This base carries a robot arm for 165 kg loads on a workshop floor; the whole robot weighs 1100 kg; 200 a year. Datum: slewing axis, floor z = 0, x forward, mm.

- Slewing reducer: 380 body, 440 flange seated at z 252, bottom at z 205; sixteen M16 on 410; 8 dowel at radius 205 on +x. It needs a grease inlet.
- Cable tube: 80 spigot, flange at z 186, four M6 on 104.
- Connector plate: 224 x 100, recessed, facing −x at x −300, centre z 92; M6 at (±103, ±30), earth screw at y 105.
- Swinging stop: 36 pin along y at z 130, bottoming at y 178, M12 screw; 66 washer at y 221. The stop is a dog 150 between centres, of radius 34 round the pin and 18 at its upper end, 32 thick; it swings 21° either side of upright. Two 40 crush cups seat at (±123, 246, 170), axes sloping 26° down and outward, M6.
- Mastering pin: 6, radial, z 238, at 157.5°.

Loads: 21 kN m tilting, 7.8 kN m slewing, 106 kN on a cup. Eight M20 anchors within 800 x 700. Allow for levelling, crane lifting and a dust-tight underside.

The base must join a round reducer to a flat floor and take a heavy blow on one side. I cast it in ductile iron, as a cone that flows into a foot plate 40 mm high, with a box for the connectors. One core leaves a skirt wall of about 32 mm and a wiring room below.

The foot is 690 x 600 mm. Only its four corners touch the floor; the rest is relieved by 12 mm, so little has to be milled. With anchors at y ±255 and ±190, tilting sideways pulls an outer one with 21,000 x 0.255 / 0.4045 = 13 kN, and tilting toward a corner with about 16 kN, which is light for an M20.

The stop sits in a cast notch whose flanks carry the cups. The wall behind it is thickened, so that the pin gets a 43 mm deep bore.

Four M16 jack screws level the base and four M20 threads take eye bolts. A recess underneath seats a closing plate. Milling needs four sides only.

The model, in CadQuery:

```python
"""Base."""

import math
import cadquery as cq

CENTRE = (0, 0)
STOCK = 3  # left on a casting where it is machined
LEAD_IN, DRAFT, BLEND = 1, 1.2, 4
PLAY = 0.04
COARSE = {5: 0.8, 6: 1, 12: 1.75, 16: 2}
TAP_DRILL = {5: 4.2, 6: 5, 12: 10.2, 16: 14}
DRILL_POINT = 140
DOWEL_D, DOWEL_LENGTH = 8, 16  # each is pressed half way in on the bench, over an anvil
SLOT_WIDE, SLOT_FLOAT, SLOT_DEEP, SLOT_LEAD_IN = DOWEL_D + PLAY, 0.5, DOWEL_LENGTH / 2 + 1, 0.5  # a dowel's slot points at the axis: the pilot centres, the dowel only clocks
ZERO_D, ZERO_DEEP = 6, 8  # a reamed hole on each side of each joint: with the axis at zero, the two pins of a mastering gauge enter them
PORT_D = 13.16
PORT_DRILL = 11.8
PORT_DEPTH = 12


def polar(r, angle, about=CENTRE):
    return about[0] + r * math.cos(math.radians(angle)), about[1] + r * math.sin(math.radians(angle))


def circle_of(d, count):
    """Places on a bolt circle: so many evenly spaced, straddling the axes."""
    return [polar(d / 2, (k + 0.5) * 360 / count) for k in range(count)]


def corners_of(dx, dy, about=CENTRE):
    return [(about[0] + i * dx, about[1] + j * dy) for i, j in ((1, 1), (-1, 1), (-1, -1), (1, -1))]


J1_FACE, J1_BODY, J1_SEAT = 322, 380, 70
J1_CASE_SCREW, J1_CASE_HOLES = 16, circle_of(410, 16)
J1_TUBE_D = 80
FOOT_X, FOOT_Y, FOOT_HIGH, FOOT_RELIEF, FOOT_FROM = 345, 300, 40, 12, (178, 140)
NECK_R, NECK_TOP, SKIRT_R, BASE_WALL = 224, J1_FACE - J1_SEAT, 295, 32
BASE_FLOOR, TUBE_SEAT = 154, 186
ANCHORS, ANCHOR_D, ANCHOR_SEAT = corners_of(230, 255) + corners_of(305, 190), 22, 44
BASE_DOWELS, BASE_DOWEL_D = [(-192, -280), (192, 280)], 16
BASE_EYES, BASE_EYE_THREAD = corners_of(315, 268), 20  # the whole robot is hoisted by four DIN 580 eye bolts in these
JACK_SCREWS, JACK_THREAD = corners_of(272, 226), 16
SPOT_FACE = FOOT_HIGH - 2
BOX_HALF, BOX_TOP, PANEL_X, PANEL_Z = 140, 170, -300, 92
PANEL_MOUTH = (232, 108)
PANEL_OPENING = (190, 76)
PANEL_HOLES = [(y, PANEL_Z + z) for y in (-103, 103) for z in (-30, 30)]
EARTH_Y = 105
BASE_PORT_Z, BASE_LUG = 226, ((260, 89), (316, 114))  # the front lug in two steps: where each starts, and its top
J1_TUBE_HOLES = circle_of(104, 4)
BOTTOM_D = 562
BOTTOM_SEAT = 20
BOTTOM_HOLES = circle_of(544, 12)
STOP_Z = 130
STOP_HUB_R = 34
STOP_TIP_R = 18
STOP_LENGTH = 150
STOP_SWING = 21
STOP_BLOCK = (330, 212, 274, 215)
STOP_SEAT = 221
STOP_WASHER_D = 66
STOP_PIN_D = 36
STOP_PIN_FLOOR = 178
STOP_SCREW = 12
CUP_D = 40
CUP_LENGTH = 72
CUP_Y, CUP_LEVER, CUP_TILT = 246, 90, 26  # a cup's axis passes the dog's pivot at CUP_LEVER, and is square to its flank half way through the crush
J1_ZERO = 157.5


def outline(plane, corners):
    """A closed outline on a workplane; its corners (x, y, r) are rounded."""
    bends = []
    for before, corner, after in zip([corners[-1], *corners], corners, [*corners[1:], corners[0]]):
        p, r = cq.Vector(*corner[:2]), corner[2] if len(corner) > 2 else 0
        u, v = (cq.Vector(*before[:2]) - p).normalized(), (cq.Vector(*after[:2]) - p).normalized()
        half = u.getAngle(v) / 2
        points = (p + u * (r / math.tan(half)), p + (u + v).normalized() * (r / math.sin(half) - r), p + v * (r / math.tan(half))) if r else (p,)
        bends.append([(q.x, q.y) for q in points])
    drawn = plane.moveTo(*bends[0][-1])
    for bend in [*bends[1:], bends[0]]:
        drawn = drawn.lineTo(*bend[0])
        if len(bend) == 3:
            drawn = drawn.threePointArc(bend[1], bend[2])
    return drawn.close()


def oblong(at, size, r):
    return [(*p, r) for p in corners_of(size[0] / 2, size[1] / 2, at)]


def prism(axis, corners, start, end, edge=0):
    """An outline drawn out along X or Y, the edge at its end rounded."""
    if axis == "X":
        along = cq.Vector(1, 0, 0)
        solid = outline(cq.Workplane("YZ", origin=(start, 0, 0)), corners).extrude(end - start)
    else:
        along = cq.Vector(0, 1, 0)
        solid = outline(cq.Workplane("XZ", origin=(0, start, 0)), corners).extrude(start - end)
    if edge:
        solid = solid.edges().filter(lambda e: abs(e.Center().dot(along) - end) < 1e-4).fillet(edge)
    return solid


def turned(profile):
    """A profile of corners (radius, level, rounding) turned about Z."""
    return outline(cq.Workplane("XZ"), profile).revolve(360, (0, 0, 0), (0, 1, 0)).rotate((0, 0, 0), (0, 0, 1), 7)


def drafted(corners, start, end, edge=0):
    """An outline drawn up along Z with the pattern's draft, the edge at its end rounded."""
    solid = outline(cq.Workplane("XY", origin=(0, 0, start)), corners).extrude(end - start, taper=DRAFT)
    return solid.faces(">Z").edges().fillet(edge) if edge else solid


def disc(d, start, end):
    return cq.Workplane("XY", origin=(0, 0, start)).circle(d / 2).extrude(end - start)


def pilot(d, top, floor):
    """A bore with a lead-in."""
    r = d / 2
    return turned([(0, floor), (r, floor), (r, top - LEAD_IN), (r + LEAD_IN + 0.5, top + 0.5), (0, top + 0.5)])


def drill_tip(d, point=DRILL_POINT):
    return d / 2 / math.tan(math.radians(point / 2))


def tapped(plane, places, size, deep):
    """Blind threads, from a workplane that faces out of the part."""
    drill = TAP_DRILL[size]
    bottom = deep + 3 * COARSE[size]
    profile = [(0, 0.5), (size / 2, 0.5), (size / 2, -deep), (drill / 2, -deep), (drill / 2, -bottom), (0, -bottom - drill_tip(drill))]
    tool = cq.Workplane("XZ").polyline(profile).close().revolve(360, (0, 0, 0), (0, 1, 0)).val()
    return plane.pushPoints(places).eachpoint(lambda at: tool.moved(at), True)


def jig_hole(d, deep, place, along):
    """A hole that is made in a drill jig, from just outside its mouth."""
    return cq.Solid.makeCylinder(d / 2, deep + 2, place - along * 2, along)


def base_body():
    """The cone, and the connector box that flows out of it."""
    cone = turned([(0, 20), (SKIRT_R + 0.5, 20), (SKIRT_R - 1, 84, 30), (NECK_R + 1.2, 200, 50), (NECK_R, NECK_TOP + STOCK), (0, NECK_TOP + STOCK)])
    lean = (BOX_TOP - 20) * math.tan(math.radians(DRAFT))
    box = prism("X", [(-BOX_HALF - lean, 20), (BOX_HALF + lean, 20), (BOX_HALF, BOX_TOP, 26), (-BOX_HALF, BOX_TOP, 26)], -100, -FOOT_X)
    box = box.intersect(prism("Y", [(1 - FOOT_X, 20), (0, 20), (0, BOX_TOP + 1), (1 + lean - FOOT_X, BOX_TOP + 1)], -200, 200))
    box = box.edges().filter(lambda e: e.Center().x < 10 - FOOT_X and e.Center().z > 22).fillet(5)
    # the seam where the box enters the cone
    return cone.union(box).edges(cq.selectors.BoxSelector((-275, -150, 19), (-200, 150, BOX_TOP + 5), boundingbox=True)).fillet(20)


STOP_FLARE = STOP_SWING - math.degrees(math.asin((STOP_HUB_R - STOP_TIP_R) / STOP_LENGTH))
CUP_SKEW = math.radians(CUP_TILT - STOP_FLARE)
CUP_START = (STOP_HUB_R - (CUP_LEVER - CUP_D / 2 + LEAD_IN) * math.sin(CUP_SKEW)) / math.cos(CUP_SKEW)  # the dog's flank lies on the rim of its shut end


def by_cup(side, along, across=0):
    """A place beside a crush cup's axis, so far from its shut end."""
    x, z = polar(CUP_START + along, -CUP_TILT, polar(CUP_LEVER + across, 90 - CUP_TILT))
    return side * x, STOP_Z + z


CUP_THREAD = (6, 20)


def stop_notch():
    """Its flanks carry the crush cups; its back has the pattern's draft."""
    flank = [(30, STOP_Z - STOP_HUB_R - 6, 20), (*by_cup(1, CUP_LENGTH, -32), 6), by_cup(1, CUP_LENGTH, 110)]
    notch = prism("Y", flank + [(-x, *rest) for x, *rest in flank[::-1]], STOP_SEAT, 310)
    return notch.intersect(prism("X", [(STOP_SEAT + 4.5, STOP_Z - 45), (310, STOP_Z - 45), (310, STOP_Z + 135), (STOP_SEAT + 1, STOP_Z + 135)], -200, 200))


def at_root(p):
    """Whether a point is where the body stands on the foot plate."""
    return 33 < p.z < FOOT_HIGH + 1 and (math.hypot(p.x, p.y) < SKIRT_R + 2 or (p.x < 0 and abs(p.y) < BOX_HALF + 30))


def base_outside():
    base = drafted(oblong(CENTRE, (2 * FOOT_X, 2 * FOOT_Y), 22), FOOT_RELIEF, FOOT_HIGH, edge=4)
    (x0, y0), x1, y1 = FOOT_FROM, FOOT_X, FOOT_Y
    foot = drafted([(x0, y0, 6), (x1, y0), (x1, y1, 22), (x0, y1)], -FOOT_RELIEF, STOCK).mirror("XY")
    base = base.union(foot.mirror("YZ", union=True).mirror("XZ", union=True))
    for side in (-1, 1):  # the plate's edge is bevelled between the feet
        base = base.cut(prism("X", [(side * (FOOT_Y + 1), FOOT_HIGH - 10), (side * (FOOT_Y + 1), FOOT_HIGH + 1), (side * (FOOT_Y - 12), FOOT_HIGH + 1)], -FOOT_FROM[0], FOOT_FROM[0]))
    base = base.union(base_body())
    base = base.edges().filter(lambda e: at_root(e.startPoint()) and at_root(e.endPoint())).fillet(BLEND)
    for start, top in BASE_LUG:
        base = base.union(drafted(oblong(((start + FOOT_X - 3) / 2, 0), (FOOT_X - 3 - start, 60), 5), 30, top, edge=3))
    wide, back, face, top = STOP_BLOCK
    base = base.union(drafted(oblong((0, (back + face) / 2), (wide + 8, face - back + 8), 10), 30, top, edge=3))
    return base.cut(stop_notch())


def base_casting():
    inner = SKIRT_R - BASE_WALL - 1
    room = turned([(0, -10), (inner, -10), (inner, 80, 30), (NECK_R - 14, BASE_FLOOR, 16), (0, BASE_FLOOR)])
    # the wall is thickened behind the stop's notch and round its pin
    room = room.cut(prism("Y", oblong((0, STOP_Z), (190, 124), 40), 270, STOP_SEAT - 22, edge=6))
    room = room.cut(prism("Y", oblong((0, STOP_Z + 10), (68, 88), 33), 270, STOP_PIN_FLOOR - 38, edge=12))
    bore = J1_BODY / 2 - STOCK
    return (
        base_outside()
        .cut(room)
        .cut(turned([(0, TUBE_SEAT + STOCK), (68, TUBE_SEAT + STOCK), (72, TUBE_SEAT - 1), (bore + 5, TUBE_SEAT - 1, 10), (bore + 5, 222), (bore, 230), (bore, 270), (0, 270)]))
        .cut(prism("Y", oblong((0, BASE_PORT_Z - 10), (20, 38), 8), -150, -bore - 14, edge=3))  # leads the grease past the reducer's pilot
        .cut(disc(J1_TUBE_D - 2 * STOCK, 100, 200))
        .cut(prism("X", oblong((0, PANEL_Z), (PANEL_MOUTH[0] + 6, PANEL_MOUTH[1] + 6), 14), -FOOT_X, PANEL_X - STOCK))
        .cut(prism("X", oblong((0, PANEL_Z), PANEL_OPENING, 8), -FOOT_X, -150))
        .cut(prism("X", oblong((0, PANEL_Z + 3), (2 * BOX_HALF - 40, PANEL_MOUTH[1] + 2), 14), -150, PANEL_X + 22, edge=8))
    )


base = base_casting()

# Feet, and the holes through them
base = base.cut(
    cq.Workplane("XY")
    .pushPoints(corners_of((FOOT_X + FOOT_FROM[0]) / 2, (FOOT_Y + FOOT_FROM[1]) / 2))
    .rect(FOOT_X - FOOT_FROM[0] + 4, FOOT_Y - FOOT_FROM[1] + 4)
    .extrude(-STOCK - 0.5)
)
for places, d in ((ANCHORS, ANCHOR_D), (BASE_DOWELS, BASE_DOWEL_D), (JACK_SCREWS, JACK_THREAD), (BASE_EYES, BASE_EYE_THREAD)):
    base = base.cut(cq.Workplane("XY", origin=(0, 0, -1)).pushPoints(places).circle(d / 2).extrude(FOOT_HIGH + 2))
base = base.cut(cq.Workplane("XY", origin=(0, 0, SPOT_FACE)).pushPoints(ANCHORS + JACK_SCREWS + BASE_EYES).circle(ANCHOR_SEAT / 2).extrude(2.5))

# Bottom plate seat
base = base.cut(disc(BOTTOM_D + 2, -0.5, BOTTOM_SEAT))
base = base.cut(tapped(cq.Workplane("YX", origin=(0, 0, BOTTOM_SEAT)), [(y, x) for x, y in BOTTOM_HOLES], 5, 11))

# Reducer face, pilot, threads and case dowel slot
base = base.cut(disc(2 * NECK_R + 4, NECK_TOP, NECK_TOP + STOCK + 0.5))
base = base.cut(pilot(J1_BODY, NECK_TOP, 222))
base = base.cut(tapped(cq.Workplane("XY", origin=(0, 0, NECK_TOP)), J1_CASE_HOLES, J1_CASE_SCREW, 30))
dowel_r = math.hypot(*J1_CASE_HOLES[0])  # it clocks the case, between two of its screws
base = base.cut(cq.Workplane("XY", origin=(dowel_r, 0, NECK_TOP - SLOT_DEEP)).slot2D(SLOT_WIDE + 2 * SLOT_FLOAT, SLOT_WIDE).extrude(SLOT_DEEP + 1))
mouth = SLOT_WIDE + 4 * SLOT_LEAD_IN
base = base.cut(
    cq.Workplane("XY", origin=(dowel_r, 0, NECK_TOP - 2 * SLOT_LEAD_IN))
    .slot2D(mouth + 2 * SLOT_FLOAT, mouth)
    .extrude(2 * SLOT_LEAD_IN + 1)
    .faces("<Z")
    .edges()
    .chamfer(3 * SLOT_LEAD_IN)
)

# Cable tube face, pilot and threads
base = base.cut(disc(146, TUBE_SEAT, TUBE_SEAT + STOCK + 0.5))
base = base.cut(pilot(J1_TUBE_D, TUBE_SEAT, BASE_FLOOR - 1))
base = base.cut(tapped(cq.Workplane("XY", origin=(0, 0, TUBE_SEAT)), J1_TUBE_HOLES, 6, 10))

# Panel seat, panel and earth threads
base = base.cut(prism("X", oblong((0, PANEL_Z), PANEL_MOUTH, 11), PANEL_X, PANEL_X - STOCK - 1))
base = base.cut(tapped(cq.Workplane("ZY", origin=(PANEL_X, 0, 0)), [(z, y) for y, z in [*PANEL_HOLES, (EARTH_Y, PANEL_Z)]], 6, 12))

# Stop washer seat, pin bore and screw thread
base = base.cut(cq.Workplane("ZX", origin=(0, STOP_SEAT, STOP_Z)).circle(STOP_WASHER_D / 2 + 1).extrude(5))
base = base.cut(cq.Workplane("ZX", origin=(0, STOP_PIN_FLOOR, STOP_Z)).circle(STOP_PIN_D / 2).extrude(STOP_SEAT + 0.5 - STOP_PIN_FLOOR))
base = base.cut(tapped(cq.Workplane("ZX", origin=(0, STOP_PIN_FLOOR, STOP_Z)), [CENTRE], STOP_SCREW, 25))

# Grease port
for d, deep in ((PORT_D, PORT_DEPTH + 2), (PORT_DRILL, 30)):
    base = base.cut(cq.Workplane("ZX", origin=(0, -NECK_R - 1.5, BASE_PORT_Z)).circle(d / 2).extrude(deep))

# Zero hole, which points at the axis
base = base.cut(jig_hole(ZERO_D, ZERO_DEEP, cq.Vector(*polar(NECK_R, J1_ZERO), NECK_TOP - 14), cq.Vector(*polar(-1, J1_ZERO), 0)))

# Crush cup threads
for side in (-1, 1):
    (xa, za), (xb, zb), (x, z) = by_cup(side, 0), by_cup(side, 1), by_cup(side, CUP_LENGTH)
    base = base.cut(jig_hole(*CUP_THREAD, cq.Vector(x, CUP_Y, z), cq.Vector(xb - xa, 0, zb - za)))

result = base
```
